In a two-finger gripper one crank is driven by a servo. This part is turned by it and moves the second finger in mirror image.

- The driving gear has 26 teeth of module 1, 20° pressure angle, 4 mm face; the axes are 26 mm apart.
- The finger's pivot is 30 mm from the crank's own.
- Frame and finger each have an eye with a 5.6 mm hole, 5 mm thick, in one plane, and the crank lies on one side of both. An M3 x 16 screw with washer and lock nut goes through each pivot.
- The nuts will be tightened fully by students, and the joints must still turn freely.
- Swing: 63°.
- Torque through the teeth: 0.1 N·m in use, at most 0.3 N·m if the other finger hangs free.
- One per gripper, 10,000 a year, no grease.

A full nut on a plain eye would clamp the joint. So each pivot has a steel bush, 5.4 mm across, with a 3.2 mm bore and 9.75 mm long. It is pressed into a 5.3 mm hole right through the crank, flush with the top of the crank's own eye, and a stop in the press leaves 5.15 mm standing out below. Screw head and washer clamp steel alone, and the 5 mm eye of frame or finger turns round the bush with 0.15 mm of end play.

A sleeve of the same width, moulded on the crank, is too soft for a full nut. With 0.5 N·m beyond the lock's own drag, an M3 nut pulls about 0.5 / (0.2 × 0.003) = 830 N. On the sleeve's 14.9 mm² that is 56 MPa, and PA6 that has taken up moisture from the air, with a modulus of about 1,000 MPa, shortens by 56 / 1,000 × 5.15 = 0.29 mm. That is 0.14 mm more than the end play, so the joint binds. The steel bush, with a modulus of 210,000 MPa, shortens by only 56 / 210,000 × 9.75 = 0.003 mm over its whole length, so the end play stays. The model below is the moulding alone, without its two bushes.

The gear copies its partner: 26 teeth of module 1, with their phase shifted half a tooth so that both cranks stand in mirror image. At 0.3 N·m a tooth carries 0.3 / 0.013 = 23 N. Taken as 23 / (4 × 1 × 0.35), that is 16 MPa at the root, which PA6 bears, and it runs without grease.

The swing is only 63°, so much of the rim never meshes. The arm, 7 mm wide and 4 mm thick, simply runs out over the teeth on that side. Eyes 4.6 mm high stand just above it to hold the bushes and keep the screw heads clear of the arm. Teeth, arm and eyes are sunk in one half of the mould, and the other is flat.

The part in build123d (millimetres):

```python
"""Idle crank."""

from math import acos, cos, degrees, radians, sin, tan
from build123d import *

DRAFT = 1
BUSH_HOLE = 5.3  # for pressed-in steel bushes, 5.4 across: the lock nuts tighten on them, and the eyes turn on them
MODULE, TEETH, BACKLASH, GEAR_T = 1, 26, 0.2, 4
CRANK = 30
EYE_R = 4.7
EYE_T = 4.6
BAR_W = 7
BOTTOM = (Align.CENTER, Align.CENTER, Align.MIN)


def lean(height, angle=DRAFT):
    return height * tan(radians(angle))


def polar(radius, angle):
    return radius * cos(radians(angle)), radius * sin(radians(angle))


def gear_outline(phase):
    """Involute teeth of 20 degrees, each flank an arc through three of its points."""
    pitch = MODULE * TEETH / 2
    base, root, tip = pitch * cos(radians(20)), pitch - 1.25 * MODULE, pitch + MODULE
    involute = lambda r: degrees(tan(acos(base / r)) - acos(base / r))
    half = lambda r: 90 / TEETH - degrees(BACKLASH / 4 / pitch) + involute(pitch) - involute(r)
    with BuildSketch() as gear:
        with BuildLine():
            for k in range(TEETH):
                angle = (k + phase) * 360 / TEETH
                for side in (1, -1):
                    Line(polar(root, angle + side * half(base)), polar(base, angle + side * half(base)))
                    ThreePointArc(*[polar(r, angle + side * half(r)) for r in (base, pitch, tip)])
                Line(polar(tip, angle - half(tip)), polar(tip, angle + half(tip)))
                Line(polar(root, angle + half(base)), polar(root, angle + 360 / TEETH - half(base)))
        make_face()
    return gear.sketch


def toothed_crank(phase):
    with BuildPart() as crank:
        extrude(gear_outline(phase), amount=GEAR_T, dir=(0, 0, 1))
        with BuildSketch():
            Rectangle(CRANK, BAR_W, align=(Align.MIN, Align.CENTER))
        extrude(amount=GEAR_T, taper=DRAFT)
        with Locations((CRANK, 0)):
            Cone(EYE_R, EYE_R - lean(EYE_T), EYE_T, align=BOTTOM)
            Hole(BUSH_HOLE / 2)
    return crank.part


with BuildPart() as crank:
    add(toothed_crank(0.5))
    Cylinder(EYE_R - 0.4, EYE_T, align=BOTTOM)
    Hole(BUSH_HOLE / 2)

result = crank.part
```
